A talking toy listens through a small hole in its chest. The microphone sits behind a circuit board, and sound from inside the body must not reach it. Please design the piece that leads the sound from shell to board.

Take the board's front face as datum, on the sound hole's axis. The board has a 0.5 mm port there. The shell's inner seat lies 8.0 mm in front, at the bottom of a round cup 5.2 mm across and 2.5 mm deep, with a 1.2 mm sound hole in its middle. The piece is dropped into the cup by hand, and the board is then screwed down over it. Board and shell may each be a few tenths of a millimetre out, and the path must stay closed. Use is indoors. Quantity: 30,000 a year.

Both ends must seal although the gap varies by some tenths, so the piece has to be soft and longer than the gap. It is a silicone tube, 9.2 mm long for 8.0 mm of room. The 1.2 mm of squeeze, 13 percent, is more than the tolerances can take away. With silicone of about 2.5 MPa it presses with some 5.5 N (0.13 × 2.5 × 17 mm²), which a screwed board bears easily.

The outside is 5.0 mm, a loose fit in the 5.2 mm cup. A 0.4 mm chamfer at the front end helps it in.

The bore is 2.0 mm at the board and 1.8 mm at the shell. Both are wider than the holes that they meet, so a small offset doesn't cover either. The slight taper lets the moulding pin draw out.

The part in build123d (millimetres):

```python
"""Microphone boot."""

from functools import cache
from build123d import *

BOOT_LONG = 9.2
BOOT_D = 5


def turned(profile, axis=Axis.Z, mode=Mode.ADD):
    """Revolves (radius, z) about z, or (x, radius) about x."""
    with BuildSketch(Plane.XZ if axis == Axis.Z else Plane.XY) as section:
        with BuildLine():
            Polyline(*profile, close=True)
        make_face()
    revolve(section.sketch, axis, mode=mode)


@cache
def make_microphone_boot():
    """Seals the way from the sound hole to the microphone's port."""
    with BuildPart() as boot:
        turned([(1, 0), (BOOT_D / 2, 0), (BOOT_D / 2, BOOT_LONG - 0.4), (BOOT_D / 2 - 0.4, BOOT_LONG), (0.9, BOOT_LONG)])
    return boot.part


result = make_microphone_boot()
```
